- Joins an inlet funnel to the bottom cup of a submerged coolant pump, and lets 130 L/min with 2 mm chips through its middle.
- Cup: a raised floor with a 61 mm hole; its upper face, the datum for heights, is flat out to 32 mm from the axis. The ring lies on it.
- Funnel: stands on the ring with a round skirt, 63 mm outside and 61 mm inside. Neither joint is ever opened.
- Two opposite strap hooks rise through the cup to a height of 2 mm. Their inner faces are 33.5 mm from the axis.
- A shaft nut, 15 mm across its corners, turns on the axis.
- An optional strainer needs one fixing point for an M3 screw, 23 mm from the axis.
- Loads are only the funnel's weight and the flow. Coolant at 0 to 80 °C.
- 10,000 a year.

This is a flat part with light loads, so one stroke of a compound die cuts it from 1 mm 304 sheet, the same metal as the parts it is welded to.

The outside is 66 mm, which laps the cup's hole by 2.5 mm and passes the strap hooks with 0.5 mm to spare. The hole is 55 mm. The funnel's skirt then stands on a web 5.5 mm wide, with 3 mm free inside it and 1.5 mm outside for the weld.

With the lug and the nut taken off, about 2,100 mm² stays open. At 130 L/min the coolant enters at 2.17 million mm³/s / 2,100 mm² = 1 m/s.

The strainer's screw gets a rounded lug that grows inward from the web, with a 4 mm hole. Its tip is 18.5 mm from the axis, 11 mm clear of the turning nut, and 2.5 mm of metal remains beyond the hole. Radii of 6 mm blend the lug into the web.

CAD program (OpenSCAD, mm):

```openscad
// Inlet ring.

$fn = 192;

SHEET = 1;
RING_D = 66;
RING_HOLE = 55;
LUG_X = 23;
LUG_R = 9;
LUG_HOLE = 4;
LUG_FILLET = 6;

eps = 0.01;

// the ring's opening, with the lug standing into it
module opening() {
    offset(r = LUG_FILLET) offset(delta = -LUG_FILLET)
        difference() {
            circle(d = RING_HOLE);
            translate([RING_HOLE / 2, 0])  // pierced lug, which can take a strainer's screw
                circle(r = LUG_R);
        }
}

module plate() {
    difference() {
        cylinder(d = RING_D, h = SHEET);
        translate([0, 0, -eps])
            linear_extrude(height = SHEET + 2 * eps)
                opening();
        translate([LUG_X, 0, -eps])
            cylinder(d = LUG_HOLE, h = SHEET + 2 * eps);
    }
}

plate();
```
